Each arm joint has a small power-off brake on its motor shaft, and I need its friction disc. In the most heavily loaded joints a spring presses a flat steel armature (bore 17.8 mm) against the disc with 60 N, and the disc against a fixed steel cover (bore 28.5 mm). It has to hold 0.41 N·m at the shaft; count on a friction of 0.3.

The shaft's hub is a square, 14 mm across flats, with its corners turned down to 17 mm. The disc must slide along it freely. Three posts of 4.8 mm stand round it on a 45 mm circle. With the brake open there are 1.15 mm between armature and cover, of which 0.15 must stay free, as the coil can pull no further. The armature is ground to leave this with each lot of discs. The disc then spins at up to 3,200 rpm, dry. There are 14 in a robot, so 560 a year.

Holding torque grows with the friction radius, so the disc is made nearly as large as the posts allow: 38 mm, 1.1 clear of each. The cover touches it from 28.5 mm outwards and the armature from 17.8, which gives a mean radius of about 15.3. Two faces then hold 2 × 0.3 × 60 × 0.0153 = 0.55 N·m, a third more than asked.

The square hole is 14.16 mm, so the disc floats 0.08 a side on its hub and frees itself from both faces. Its 2 mm corner radii still pass the hub's turned corners.

Fabric-reinforced phenolic laminate rubs dry on steel and is light. At 1 mm it fills the gap less the free 0.15. Sheet this thin can be 0.1 or more off its nominal thickness, which is most of that 0.15, so each lot of discs is measured before its armatures are ground. A laser cuts it from sheet with no tool to pay for.

CAD program (FreeCAD, mm):

```python
"""Brake disc."""

import FreeCAD as App
import Part
from FreeCAD import Vector

HUB_SQUARE = (14, 17)
BRAKE_DISC = (38, 1)


def make_brake_disc():
    half = HUB_SQUARE[0] / 2 + 0.08
    disc = Part.makeCylinder(BRAKE_DISC[0] / 2, BRAKE_DISC[1])
    hole = Part.makeBox(2 * half, 2 * half, BRAKE_DISC[1], Vector(-half, -half, 0))
    upright = [e for e in hole.Edges if abs(e.CenterOfMass.z - BRAKE_DISC[1] / 2) < 1e-6]
    return disc.cut(hole.makeFillet(2, upright))


result = make_brake_disc()
Part.show(result)
```
